- Purpose: stiffens a robot's 4 mm deck along the line where it is screwed to a side frame, and holds it down when a safety rope jerks the nose upward.
- Interface: two M4 screws, 125 apart, pass through rib and deck into the frame.
- Load: a nose-up moment of 107 N m on each side of the deck, in a fall.
- Room, measured from the screw line: 14 outboard, where a rail's spacer stands; 45 inboard, where a cable boot stands. Lengthwise, 45 beyond either screw.
- Exposed to dust and weather; 20 a year.

A flat strip under the screw heads would spread the clamping but hardly resist bending. Stock angle, 40 x 20 x 3 in 6061-T6, does both. Its 20 mm leg lies on the deck and the 40 mm leg stands up, which gives a section modulus of about 1,100 mm³. If the rib took the whole 107 N m without help from the deck, it would see 97 MPa, well below the alloy's 240.

The holes sit 12 mm from the heel. A button head and its key then clear the upright leg, and only 8 mm of foot reaches toward the rail's spacer. The length is 155, so the rib runs 15 mm past each screw and bears on the deck beyond it. After sawing and two 4.5 mm holes it is tumbled and powder-coated against the weather.

The part in CadQuery (millimetres):

```python
"""Deck rib. Structural angle; it holds the deck down on the side frames (cheeks) when the rope lifts its nose.
The origin is on the heel, midway between the screws; y points up from the deck and x outboard, and the screw line lies at x = 12."""

import cadquery as cq

CLEAR = {3: 3.4, 4: 4.5, 5: 5.5, 6: 6.6, 8: 9, 10: 11}
CHEEK_HEAD_Y = (-110, -15, 110)
RIB_H, RIB_W, RIB_T, RIB_L, RIB_HOLE = 40, 20, 3, 155, 12


def angle_bar(wide, high, wall, length):
    """Stock angle along z, its heel on the axis."""
    return (
        cq.Workplane("XY")
        .polyline([(0, 0), (wide, 0), (wide, wall), (wall, wall), (wall, high), (0, high)])
        .close()
        .extrude(length / 2, both=True)
    )


RIB_PITCH = CHEEK_HEAD_Y[2] - CHEEK_HEAD_Y[1]

holes = (
    cq.Workplane("XZ")
    .pushPoints([(RIB_HOLE, end * RIB_PITCH / 2) for end in (-1, 1)])
    .circle(CLEAR[4] / 2)
    .extrude(-RIB_T)
)

result = angle_bar(RIB_W, RIB_H, RIB_T, RIB_L).cut(holes)
```
